In a prosthetic hand the thumb's aluminium blade can be released and swings back 50° on a hinge pin. Between the blade's root and the steel cheek beside it is a 1.5 mm gap. Fill it with something the blade can rub on, which stays put while the blade moves.

Measured from the 3.96 mm hinge pin, across and up:

- a 4 mm post, fixed in the cheek, at (6.6, 8.9)
- the thumb's axle, 5.96 mm, at (8, 2.3), which turns relative to the cheek
- a bush flange, 9.5 mm across, at (5, -7.8)
- a spring pocket in the blade, 11 mm across, at (-2.2, 16.8), to be left open

The blade has 0.1 mm of side play. It moves by hand, a few times a day, without added grease. Make 800 a year.

Aluminium rubbing on stainless steel would gall, so the shim is brass, which runs well against both. It is a flat piece, laser cut from 1.5 mm sheet; the sheet's thickness fills the gap without machining.

Two 4.2 mm holes go over the hinge pin and the post. With two pins through it the shim cannot turn with the blade, and it needs no fastening: blade and cheek hold it in.

The outline gives the blade's root as much support as its neighbours allow. It runs round the hinge at a 3.8 mm radius and round the post at 3.1 mm, which leaves 1 mm of brass beside that hole. Between them a 3.5 mm hollow clears the axle by 0.5 mm. On the other side it spreads out under the root, and stops just short of the spring pocket. It passes the bush's flange with 0.7 mm to spare.

CAD program (build123d, mm):

```python
"""Thumb shim. The blade's root runs on it."""

import math
from build123d import *

THUMB_AXLE = (-20, 94.5)
BLADE_HINGE = (-28, 92.2)
STOP_POST = (-21.4, 101.1)
MID_Y = -6
CHEEK_Y = -13.5
BLADE_T, BLADE_ROOT_T = 6, 9
BLADE_Y = MID_Y + BLADE_T / 2  # the thumb stands midway between the fingers
SHIM_T = BLADE_Y - BLADE_ROOT_T - CHEEK_Y
PIN_D = 4
SHIM_OUTLINE = [(*BLADE_HINGE, 3.8), (*THUMB_AXLE, -3.5), (*STOP_POST, 3.1), (-30, 97.6, 5), (-31.6, 89.8, 1)]


def polar(radius, degrees, centre=(0, 0)):
    return (centre[0] + radius * math.cos(math.radians(degrees)), centre[1] + radius * math.sin(math.radians(degrees)))


def about(point, origin):
    """A place in the side view, measured from a piece's own origin."""
    return (point[0] - origin[0], point[1] - origin[1], *point[2:])


def bearing_of(point, origin):
    return math.degrees(math.atan2(point[1] - origin[1], point[0] - origin[0]))


def belt(circles, origin=(0, 0)):
    """The face inside a belt laid counter-clockwise round circles (x, y, radius); it passes behind those of negative radius."""
    circles = [about(c, origin) for c in circles]
    ways = [bearing_of(b, a) - math.degrees(math.asin(max(-1, min(1, (b[2] - a[2]) / math.dist(a[:2], b[:2]))))) for a, b in zip(circles, circles[1:] + circles[:1])]
    edges = []
    for k, (c, after) in enumerate(zip(circles, circles[1:] + circles[:1])):
        sweep = (ways[k] - ways[k - 1]) % 360 if c[2] > 0 else -((ways[k - 1] - ways[k]) % 360)
        if c[2]:
            edges.append(Edge.make_three_point_arc(*(polar(c[2], ways[k - 1] + sweep * f - 90, c) for f in (0, 0.5, 1))))
        edges.append(Edge.make_line(polar(c[2], ways[k] - 90, c), polar(after[2], ways[k] - 90, after)))
    return Face(Wire(edges))


SHIM_HOLES = [(about(p, BLADE_HINGE), PIN_D + 0.2) for p in (BLADE_HINGE, STOP_POST)]

with BuildPart() as part:
    extrude(belt(SHIM_OUTLINE, BLADE_HINGE), SHIM_T)
    for place, d in SHIM_HOLES:
        with Locations(place):
            Hole(d / 2)

result = part.part
```
